Design the rocking lever that clamps a drum pedal to the drum's wooden hoop. All sizes are from its pivot, a fixed 6 mm pin between lugs 34.6 mm apart.

The hoop lies on a seat 12 mm below the pivot, is 6 to 12 mm thick and has an inside radius of about 278 mm. Bear on it between 14 and 27 mm in front of the pivot. An M6 wing screw in your part, 54 mm behind, pushes down on an anvil 14 mm below the pivot; fingers give it 1.6 N m. The floor under the lever is 8.5 mm below the pivot, dropping to the anvil's level from 33 mm back. Stay within 24 mm above the pivot.

A 6 mm spring of 0.7 mm wire, standing 7 mm in front, lifts the front end from 12.5 mm below the pivot. 20,000 a year.

The screw gives about 1600 / (0.2 × 6) = 1.3 kN, and the levers make that up to some 3.5 kN on the hoop. The jaw is an A380 die casting, powder coated, hollow underneath with 6 mm sides.

Both ends are pushed up and the pin holds the middle down, so the underside is in tension. The back is therefore highest near the pivot, and the roots of nose and tail have R4 and R12. Where the tail slims, 21 mm from the screw, the bending stress is about 70 MPa.

The nose is crowned at R20 from front to back and R278 across. It rolls on hoops of different thickness without digging in an edge, and two ribs above it share the load.

At 34 mm wide the jaw has 0.3 mm a side in the lugs. The bore is 6.2 mm, the tail is tapped M6, and a peg inside centres the spring.

CAD program (CadQuery, mm):

```python
"""Jaw. X runs along the pivot pin, +Y to the rear, Z up. The origin is not the pivot, whose y and z are JAW_PIVOT."""

from math import radians, sin
import cadquery as cq

WALL, DRAFT, CORE_DRAFT, ROOT_R = 3.5, 2, 3, 1  # die castings
HOOP_R = 290
JAW_PIVOT = (-20, 25.5)
JAW_HALF, JAW_WALL, JAW_BORE, NOSE_Z, TAIL_Z, TAIL_TOP = 17, 6, 6.2, 25, 14, 21
JAW_TOP = [(-49, 34.5), (-4, 45.5), (27, TAIL_TOP + 0.5), (42, TAIL_TOP)]
JAW_BOTTOM = [(-36, 30), (-28, 19.5), (-24, 18), (-16, 18), (13, 19.5), (20, TAIL_Z)]
NOSE_Y, NOSE_R, NOSE_L, HOOP_T = -40.5, 20, 13, 12  # the nose is crowned both ways, and meets hoops of 6 to 12 over their seat
NOSE_BLEND, TAIL_BLEND = 4, 12  # at the roots of nose and tail, where the underside is in tension
NOSE_RIB_X, NOSE_RIB_W = 4.2, 3
WING_Y = 34
OPENER_Y = -27
OPENER_TOP = 34
OPENER_D = 6


def mirrored(half):
    return [*half, *((-x, y) for x, y in reversed(half))]


def polygon(points):
    return cq.Sketch().polygon([*points, points[0]])


def pin_cone(d, depth, draft=CORE_DRAFT):
    """Radii and length of a drafted core pin or boss."""
    return d / 2, d / 2 - depth * sin(radians(draft)), depth


def round_hoop(y, r, lowest, radius):
    """A circle swung about the drum's axis, which lies one radius above the height lowest."""
    axis_z = lowest + radius
    return (
        cq.Workplane("YZ")
        .moveTo(y, lowest + r)
        .circle(r)
        .revolve(30, (0, axis_z, 0), (1, axis_z, 0))
        .rotate((0, 0, axis_z), (0, 1, axis_z), -15)
    )


def under_jaw():
    """All that lies below the jaw's lower outline and its crowned nose."""
    side = (
        polygon([(-100, -50), (100, -50), (100, TAIL_Z), *reversed(JAW_BOTTOM), (-100, JAW_BOTTOM[0][1])])
        .vertices(cq.selectors.NearestToPointSelector((*JAW_BOTTOM[-2], 0)))
        .fillet(TAIL_BLEND)
        .reset()
    )
    half = JAW_HALF + 3
    return (
        cq.Workplane("YZ", origin=(-half, 0, 0))
        .placeSketch(side)
        .extrude(2 * half)
        .cut(round_hoop(NOSE_Y, NOSE_R, NOSE_Z, HOOP_R - HOOP_T))
        .edges(cq.selectors.NearestToPointSelector((0, *JAW_BOTTOM[0])))
        .fillet(NOSE_BLEND)
    )


cast = False

(nose, nose_top), *_, (tail, _) = JAW_TOP

plan = (
    polygon(mirrored([(JAW_HALF, nose - 0.5), (JAW_HALF, 20), (9, tail)]))
    .vertices("<Y")
    .fillet(2)
    .reset()
    .vertices(cq.selectors.BoxSelector((-JAW_HALF - 1, 0, -1), (JAW_HALF + 1, tail + 1, 1)))
    .fillet(6)
    .reset()
)
side = (
    polygon([(nose - 1, 0), (tail + 1, 0), (tail + 1, TAIL_TOP), *JAW_TOP[-2:0:-1], (nose - 1, nose_top)])
    .vertices(cq.selectors.BoxSelector((-10, TAIL_TOP - 1, -1), (30, 50, 1)))
    .fillet(12)
    .reset()
)
jaw = (
    cq.Workplane("XY", origin=(0, 0, TAIL_Z))
    .placeSketch(plan)
    .extrude(40, taper=1.5)
    .intersect(cq.Workplane("YZ", origin=(-JAW_HALF - 1, 0, 0)).placeSketch(side).extrude(2 * JAW_HALF + 2))
)
jaw = (
    jaw.faces()
    .filter(lambda f: f.normalAt().z > 0.5)
    .edges()
    .filter(lambda e: abs(e.Center().x) > 1 or not nose + 2 < e.Center().y < tail - 2)
    .fillet(ROOT_R)
    .cut(under_jaw())
)

# hollow underside
front, rib_end = nose + WALL + 1, nose + NOSE_L
rib_in, rib_out = NOSE_RIB_X - NOSE_RIB_W / 2, NOSE_RIB_X + NOSE_RIB_W / 2
hollow_plan = (
    polygon(
        mirrored(
            [
                (rib_in, front),  # ribs that share the grip
                (rib_in, rib_end),
                (rib_out, rib_end),
                (rib_out, front),
                (JAW_HALF - JAW_WALL, front),
                (JAW_HALF - JAW_WALL, 19),
                (8.5, WING_Y - 8),
            ]
        )
    )
    .vertices(cq.selectors.BoxSelector((-rib_out - 1, rib_end - 1, -1), (rib_out + 1, rib_end + 1, 1)))
    .fillet(1.4)
    .reset()
)
hollow = (
    cq.Workplane("XY", origin=(0, 0, TAIL_Z))
    .placeSketch(hollow_plan)
    .extrude(40, taper=DRAFT)
    .intersect(
        cq.Workplane("YZ", origin=(-JAW_HALF, 0, 0))
        .polyline([*[(y, z - WALL - 0.5) for y, z in JAW_TOP], (tail, 0), (nose, 0)])
        .close()
        .extrude(2 * JAW_HALF)
    )
)
hollow = hollow.edges().filter(lambda e: e.Center().z > TAIL_Z + 0.1).fillet(ROOT_R)

# seat and peg for the opening spring
opener = cq.Vector(0, OPENER_Y, OPENER_TOP)
hollow = hollow.cut(
    cq.Workplane(obj=cq.Solid.makeCone(*pin_cone(OPENER_D + 2, 6, -CORE_DRAFT), opener, cq.Vector(0, 0, 1)))
).cut(
    cq.Workplane(obj=cq.Solid.makeCone(*pin_cone(OPENER_D - 2, 3), opener, cq.Vector(0, 0, -1)))
)
jaw = jaw.cut(hollow)

if not cast:
    pivot = cq.Workplane("YZ", origin=(-JAW_HALF, *JAW_PIVOT)).circle(JAW_BORE / 2).extrude(2 * JAW_HALF + 2)
    wing = cq.Workplane("XY", origin=(0, WING_Y, TAIL_Z)).circle(6 / 2).extrude(12)
    jaw = jaw.cut(pivot).cut(wing)

result = jaw
```
